A sensor in the tip of each pallet fork has a 4 mm lead, which must survive years of lifting over a steel leg. This part guards it under the fork. Lengths count from the fork's root.
- It lies in the corner between the fork's top plate and its inner side plate
- The truck's leg moves up and down beside it, 14 mm from that side plate, and reaches to 939 mm
- The lead comes from an M8 socket on the carriage, where it has a plug about 10 mm across; it enters near the root and is held by a clip at 1,120 mm
- The lead must be replaceable without cutting anything
- Splinters and dust get in from pallets
- 300 a year

The leg leaves a 14 mm lane, so the guard has to be slim, stiff and closed. I use a plain steel tube, 8 mm outside with a 1 mm wall. It leaves 6 mm to the leg, and its 6 mm bore lets a bare 4 mm lead be pulled through and renewed. The M8 plug doesn't pass, so it must be one with screw terminals: it is fitted once the lead has been drawn through from the tip, and unscrewed from the lead before that is drawn out.

It is sawn to 1,000 mm. Sharp sawn mouths would chafe the lead, which bends just before the one at the root: both are deburred and rounded by 0.3 mm inside before the tube is welded in. Set 8 mm from the root, it ends at 1,008 mm: 69 mm beyond the leg's end and 112 mm short of the clip, so beyond its bend at the root the lead is covered wherever steel moves past it.

S235 precision tube can be tacked straight into the corner and painted with the fork. A plastic tube would need clips, which take room in the lane and can be torn off by splinters.

CAD program (build123d, mm):

```python
"""Fork conduit. It is drawn upright: z = 0 is its root end, 8 mm from the fork's root, and +z points to the fork's tip."""

from functools import cache
from build123d import *

CONDUIT_D = 8
CONDUIT_WALL = 1
CONDUIT_L = 1000
CONDUIT_MOUTH_R = 0.3  # both mouths are rounded inside, so that they don't chafe the lead


def rounds(d, z0, z1, points=((0, 0),), mode=Mode.ADD):
    with Locations(*[(u, v, (z0 + z1) / 2) for u, v in points]):
        Cylinder(d / 2, abs(z1 - z0), mode=mode)


def tube(outer, inner, length):
    with BuildPart() as piece:
        rounds(outer, 0, length)
        rounds(inner, 0, length, mode=Mode.SUBTRACT)
    return piece.part


@cache
def make_fork_conduit():
    with BuildPart() as conduit:
        add(tube(CONDUIT_D, CONDUIT_D - 2 * CONDUIT_WALL, CONDUIT_L))
        fillet(conduit.edges().filter_by(GeomType.CIRCLE).group_by(SortBy.LENGTH)[0], CONDUIT_MOUTH_R)
    return conduit.part


result = make_fork_conduit()
```
